Two posts carry the cross-travel of a small bench mill. One design must serve left and right; four are needed a year.

Heights are from the bench, on which the post stands.

- It fills a gap 30 mm deep between a front and a rear side rail. Both rails are 30 mm wide and 60 mm high, and their brackets bolt to it at 82.
- Inner face: two 30 mm square beams, centred at 195 and 305, with bracket bolts at 232 and 268.
- Front face: two guide-rod supports with bolt pairs at 151/183 and 225/257.
- Outer face: a motor plate with bolts at 190/218 on the left, or a bearing mount with bolts at 188/220 on the right.
- Rear face, right post only: cable clips at 125 and 265.
- All bolts lie on the centreline of their face, and heights must be adjustable when the axis is aligned.
- Load, with the head's weight: the rod supports push back with up to 60 N at 167 and pull forward with up to 45 N at 241.
- Dry indoor dust.

Bolts arrive on all four faces, and several must slide during alignment. Drilled and tapped tube would fix every height and need a different hole pattern for left and right. A 30 x 30 mm slotted profile in 6063 has a slot with an 8.2 mm mouth down the middle of each face, so one plain piece serves both sides and needs no drilling.

The 30 mm section fills the gap between the rails and lies flush with their sides. Between the two rod supports the bending moment is 45 N x 74 mm = 3.3 N m, which is little for this section.

I saw it to 320 mm, level with the top of the upper beam. The lower end carries the post on the bench, so that cut must be square. For four pieces a year, stock profile and a saw are all the process it needs.

The model, in OpenSCAD:

```openscad
// Upright. It stands along z with the origin at half its length, so the bench is at z = -160.

$fn = 96;

GRID = 30;
PROFILE_RADIUS = 2;
CORE_HOLE = 6.8;
CORNER_VOID = 3.6;
CORNER_WALL = 1.6;
SLOT_MOUTH = 8.2;
SLOT_WIDTH = 16.5;
SLOT_LIP = 2.2;
SLOT_DEPTH = 9;
SLOT_FLOOR = 9;
UPRIGHT_LENGTH = 320;

eps = 0.01;

module rounded_square(size, r) {
    offset(r = r) square(size - 2 * r, center = true);
}

// A T-slot that opens toward +y at the origin.
module slot_outline(mouth, width, lip, depth, floor) {
    knee = depth - (width - floor) / 2;
    half = [
        [mouth / 2, eps],
        [mouth / 2, -lip],
        [width / 2, -lip],
        [width / 2, -knee],
        [floor / 2, -depth]
    ];
    polygon(concat(
        [for (p = half) [-p[0], p[1]]],
        [for (i = [len(half) - 1 : -1 : 0]) half[i]]
    ));
}

// The 30 x 30 section.
module profile_section() {
    inset = 2 * CORNER_WALL + CORNER_VOID;
    difference() {
        rounded_square(GRID, PROFILE_RADIUS);
        for (a = [0 : 90 : 270])
            rotate(a) translate([0, GRID / 2])
                slot_outline(SLOT_MOUTH, SLOT_WIDTH, SLOT_LIP, SLOT_DEPTH, SLOT_FLOOR);
        circle(d = CORE_HOLE);
        for (x = [-1, 1], y = [-1, 1])
            translate([x, y] * (GRID - inset) / 2)
                rounded_square(CORNER_VOID, 0.8);
    }
}

linear_extrude(height = UPRIGHT_LENGTH, center = true)
    profile_section();
```
